Three fingers form the lower end of one jaw of a stone grapple. They reach under boulders, and each carries a replaceable tooth. 900 a year.
- Datum: the jaw's pivot, with the tooth's tip 850 mm straight below it. x points away from the stone.
- Tooth adapter: its flat heel is centred at x = 161, 715 mm down, square to a line rising 40° from the tip. It is 58 mm high and 70 mm wide.
- Spacer plates are welded to the finger's flanks, down to 548 mm below the pivot, and join it to the arm.
- Ribs of 12 mm plate, one on each flank, are welded to the finger and to the adapter's heel.
- The cylinder's rod eye, 80 mm across, turns above the middle finger about x = 250, 430 mm down.
- The stone side continues the arm's edge: 241 mm radius about x = -41, 534 mm down.
- Teeth of the other jaw pass 46 mm from the finger's middle plane.
- Loads at the tip: 10 kN sideways, or 18 kN in the closing plane, square to the line to the pivot.
- Abrasion by rock and wet soil.

Sideways prying sets the thickness. The tip is 390 mm from the section at the spacers' lower edge, where the finger is 97 mm deep. With 50 mm plate, 10 kN bends it there with a lever of 302 mm, to about 75 MPa, and twists it with one of 247 mm, to about 42 MPa in shear: together about 104 MPa. Nearer the tooth the finger tapers about as fast as the moment falls, so the stress stays below that figure. The 18 kN closing load gives about 69 MPa at the same section. It bends the finger hardest some 40 mm above the heel, where the lever is 167 mm and the depth 65 mm: about 86 MPa, without counting the ribs.

It is one flat profile, cut from 450 HB wear steel because rock rubs on its edges and flanks. No forming is needed: the curve lies in the plane of the plate.

The stone side follows the 241 mm arc down to the heel, where the end face is 62 mm long and takes the 58 mm adapter. The 2 mm left at each end is too little for a fillet weld, so the end face must be bevelled from both flanks and welded right through; the bevels aren't drawn. The back runs straight down from the wide upper end, round a 300 mm radius and straight on to the heel. The hollow in the top edge clears the rod eye by 5.5 mm. Half the thickness is 25 mm, and 37 mm with a rib, which leaves 9 mm to the other jaw's teeth at 46 mm.

The part in FreeCAD (millimetres):

```python
"""Tine."""

import math
import FreeCAD as App
import Part
from FreeCAD import Vector

ARM_LENGTH = 850
TINE_T = 50
GRIP_KNEE = (165, -410)
GRIP_LEAN = 31
TINE_CROWN = [(198, -460, 4), (250, -486, 80), (295, -461, 5), (309, -488, 15)]
TINE_BACK, TINE_GRIP_FROM = (278, -630, 300), 72
TOOTH_ANGLE = 40
TOOTH_L = 180
TOOTH_H = 62
ADAPTER_L = 30


def polar(radius, angle, centre=(0, 0)):
    return (centre[0] + radius * math.cos(math.radians(angle)), centre[1] + radius * math.sin(math.radians(angle)))


def outline(*corners):
    """A face through corners (x, y), or (x, y, radius) where the corner is rounded."""
    points, ends, edges = [Vector(c[0], c[1], 0) for c in corners], [], []
    for k, corner in enumerate(corners):
        here = points[k]
        if len(corner) == 2:
            ends.append((here, None, here))
            continue
        back, ahead = (points[k - 1] - here).normalize(), (points[(k + 1) % len(points)] - here).normalize()
        half = back.getAngle(ahead) / 2
        leg, rise = corner[2] / math.tan(half), corner[2] / math.sin(half) - corner[2]
        ends.append((here + back * leg, here + (back + ahead).normalize() * rise, here + ahead * leg))
    for k, (start, middle, end) in enumerate(ends):
        if (start - ends[k - 1][2]).Length > 1e-4:
            edges.append(Part.LineSegment(ends[k - 1][2], start).toShape())
        if middle is not None:
            edges.append(Part.Arc(start, middle, end).toShape())
    return Part.Face(Part.Wire(edges))


TIP = (0, -ARM_LENGTH)
MOUTH = polar(TOOTH_L, TOOTH_ANGLE, TIP)
HEEL = polar(ADAPTER_L, TOOTH_ANGLE, MOUTH)
HEEL_INNER, HEEL_OUTER = (polar(TOOTH_H / 2, TOOTH_ANGLE + turn, HEEL) for turn in (90, -90))
GRIP_CHORD = Vector(*HEEL_INNER, 0) - Vector(*GRIP_KNEE, 0)
GRIP_R = GRIP_CHORD.Length ** 2 / 2 / GRIP_CHORD.dot(Vector(*polar(-1, GRIP_LEAN), 0))
GRIP_CENTRE = polar(-GRIP_R, GRIP_LEAN, GRIP_KNEE)
GRIP_END = 2 * GRIP_R * math.asin(GRIP_CHORD.Length / 2 / GRIP_R)


def grip(along, depth=0):
    """A point of the gripping edge, which is straight above its knee (along = 0) and an arc below; depth is toward the stone."""
    if along < 0:
        return polar(along, GRIP_LEAN - 90, polar(-depth, GRIP_LEAN, GRIP_KNEE))
    return polar(GRIP_R - depth, GRIP_LEAN - math.degrees(along / GRIP_R), GRIP_CENTRE)


def grip_edge(start, end, depth=0):
    """The corners of the gripping edge between two places along it."""
    half = (end - max(start, 0)) / GRIP_R / 2
    bend = polar((GRIP_R - depth) / math.cos(half), GRIP_LEAN - math.degrees(end / GRIP_R - half), GRIP_CENTRE)
    return [grip(start, depth), (*bend, GRIP_R - depth), grip(end, depth)]


profile = outline(*TINE_CROWN, TINE_BACK, HEEL_OUTER, *grip_edge(TINE_GRIP_FROM, GRIP_END)[::-1])
tine = profile.extrude(Vector(0, 0, TINE_T))

result = tine
Part.show(result)
```
